It holds the lower end of a robot's lift screw and the foot of its guide column. Datum: screw axis, x toward the tool, z up from the arm's pads; mm.

- Pads: M6 threads at x −36 and 48, y ±50; 6 mm dowels at x 6, y ±50.
- Two bearings 15 × 35 × 11, stacked from z 4.
- Bearing cap on top, at z 52: M4 screws at x ±17, y ±23.
- Column, flat against y 32: M6 screws at x −2 and 47, z 26 and 44; 8 mm dowels at (11, 26) and (34, 44). Its web stands behind, at x −27, with an 18 mm inside corner.
- A 20 mm rod passes at x 40.
- A pulley 56 across ends at z −4; its 20 mm hub reaches the bearings.

The cap passes on 7.5 kN downward in a buffer stop. 400 a year.

Bearings, column and arm must stand true to each other, so one milled block of 6061-T6 carries all three faces.

A foot of 100 × 124 × 10 mm spans the pulley and rests on the pads. The body is 80 × 64 mm and stands 52 mm above the pads. Its rear corners are rounded 19 mm to sit inside the column's corner.

The 35 mm H7 seat is open at the top and ends on a 4 mm lip with a 29 mm bore, which passes the pulley's hub. The buffer's 7.5 kN shears the lip over π × 35 × 4 = 440 mm², or 17 MPa.

The rod has a 22 mm hole. The column's threads are 10 mm deep; the drill's point under those beside the bearing seat stops about 1 mm short of it.

CAD program (FreeCAD, mm):

```python
"""Bearing block, drawn in the arm's frame: the screw's axis stands at x 420, y 0, and the arm's pads lie at z 552."""

import math
import FreeCAD as App
import Part
from FreeCAD import Vector


def tan(degrees):
    return math.tan(math.radians(degrees))


def both_sides(points):
    return [(x, side * y) for x, y in points for side in (1, -1)]


class SCREW_BLOCK:
    x0, x1, w, r = 394, 474, 64, 19
    z, top = 552, 604
    foot_x, foot_l, foot_w, foot_t = 426, 100, 124, 10
    foot_y, foot_pitch = 50, 84
    bearings = 556


class SCREW_CAP:
    relief = (29, 3)
    screw = (17, 23)


class COLUMN:
    z = 570


ARM_2 = 550
ROD_D = 20
ROD_X = ARM_2 - 90
SCREW_X = 420
COLUMN_Y = SCREW_BLOCK.w / 2                                              # the column's milled land, which lies flat against this block
BEARINGS = {"7202": (15, 35, 11), "6001": (12, 28, 8), "7005": (25, 47, 12), "60/32": (32, 58, 13)}


def turned(profile):
    """A (radius, height) profile revolved about the upright through the origin."""
    points = [Vector(r, 0, z) for r, z in profile]
    face = Part.Face(Part.makePolygon(points + points[:1]))
    return face.revolve(Vector(0, 0, 0), Vector(0, 0, 1), 360)


def upright_edges(box, x):
    """The box's upright edges at x."""
    middle = (box.BoundBox.ZMin + box.BoundBox.ZMax) / 2
    return [e for e in box.Edges if abs(e.CenterOfMass.x - x) < 0.01 and abs(e.CenterOfMass.z - middle) < 0.01]


UP, DOWN = (0, 0, 1), (0, 0, -1)
COARSE = {3: 0.5, 4: 0.7, 5: 0.8, 6: 1, 8: 1.25, 10: 1.5, 16: 2}
CLEAR = {3: 3.4, 4: 4.5, 5: 5.5, 6: 6.6, 8: 9, 10: 11}
LEAD_IN = 0.5


def holes(kind, d, depth, points, z=None, way=DOWN):
    """Holes whose mouths lie at the points (at height z), cut along way."""
    return kind, d, depth, [tuple(p) if z is None else (*p, z) for p in points], way


def span(kind, d, z0, z1, at=(0, 0)):
    return holes(kind, d, abs(z1 - z0), [at], z0, UP if z1 > z0 else DOWN)


def tap_drill(d):
    return round(d - COARSE[d] + 0.001, 1)


def cut_holes(body, *groups):
    tools = []
    for kind, d, depth, at, way in groups:
        r, lead = d / 2, [(d / 2 + LEAD_IN, 0), (d / 2, LEAD_IN)]
        if kind == "tap":
            core, end = tap_drill(d) / 2, depth + 2.5 * COARSE[d]
            side = [(r, 0), (r, depth), (core, depth), (core, end), (0, end + core * tan(20))]
        elif kind == "ream":
            side = [(r, 0), (r, depth), (r - 0.1, depth), (r - 0.1, depth + 1), (0, depth + 1 + (r - 0.1) * tan(20))]
        else:
            side = [*(lead if kind == "seat" else [(r, 0)]), (r, depth), (0, depth)]
        tool = turned([(0, 0), *side])
        turn = App.Rotation(Vector(0, 0, 1), Vector(*way))
        tools += [tool.transformed(App.Placement(Vector(*p), turn).toMatrix()) for p in at]
    return body.cut(tools)


def shifted(points, x, y=0):
    return [(px + x, py + y) for px, py in points]


def dowel_holes(dowel, points, z, way=DOWN):
    """Each dowel sits half its length deep."""
    return holes("ream", dowel[0], dowel[1] / 2 + 0.5, points, z, way)


BLOCK_SCREWS = both_sides([(SCREW_BLOCK.foot_x + k * SCREW_BLOCK.foot_pitch / 2, SCREW_BLOCK.foot_y) for k in (-1, 1)])
BLOCK_DOWELS = both_sides([(SCREW_BLOCK.foot_x, SCREW_BLOCK.foot_y)])
SCREW_CAP_SCREWS = both_sides([(k * SCREW_CAP.screw[0], SCREW_CAP.screw[1]) for k in (-1, 1)])


def block_body():
    """Rounded behind, where the column wraps it."""
    b = SCREW_BLOCK
    body = Part.makeBox(b.x1 - b.x0, b.w, b.top - b.z, Vector(b.x0, -COLUMN_Y, b.z))
    body = body.makeFillet(b.r, upright_edges(body, b.x0))
    return body.makeFillet(3, upright_edges(body, b.x1))


def block_foot():
    b = SCREW_BLOCK
    x0, x1 = b.foot_x - b.foot_l / 2, b.foot_x + b.foot_l / 2
    foot = Part.makeBox(b.foot_l, b.foot_w, b.foot_t, Vector(x0, -b.foot_w / 2, b.z))
    return foot.makeFillet(5, upright_edges(foot, x0) + upright_edges(foot, x1))


def on_land(points, y=COLUMN_Y):
    return [(x, y, z) for x, z in points]


COLUMN_ROWS = (COLUMN.z + 8, SCREW_BLOCK.top - 8)
COLUMN_DOWEL = (8, 16)
COLUMN_LOW, COLUMN_DOWELS = [(x, z) for x in (418, 467) for z in COLUMN_ROWS], list(zip((431, 454), COLUMN_ROWS))
BEARING_BLOCK = dict(
    bearings=span("seat", BEARINGS["7202"][1], SCREW_BLOCK.top, SCREW_BLOCK.bearings, (SCREW_X, 0)),
    lip=span("room", SCREW_CAP.relief[0], SCREW_BLOCK.z, SCREW_BLOCK.bearings, (SCREW_X, 0)),
    cap=holes("tap", 4, 9, shifted(SCREW_CAP_SCREWS, SCREW_X), SCREW_BLOCK.top),
    foot=holes("drill", CLEAR[6], SCREW_BLOCK.foot_t, BLOCK_SCREWS, SCREW_BLOCK.z, UP),
    dowels=holes("ream through", 6, SCREW_BLOCK.foot_t, BLOCK_DOWELS, SCREW_BLOCK.z, UP),
    rod=holes("drill", ROD_D + 2, SCREW_BLOCK.top - SCREW_BLOCK.z, [(ROD_X, 0)], SCREW_BLOCK.z, UP),
    column=holes("tap", 6, 10, on_land(COLUMN_LOW), way=(0, -1, 0)),
    column_dowels=dowel_holes(COLUMN_DOWEL, on_land(COLUMN_DOWELS), None, (0, -1, 0)))

seat = block_foot().fuse(block_body()).removeSplitter()
seat = cut_holes(seat, *BEARING_BLOCK.values())

result = seat
Part.show(result)
```
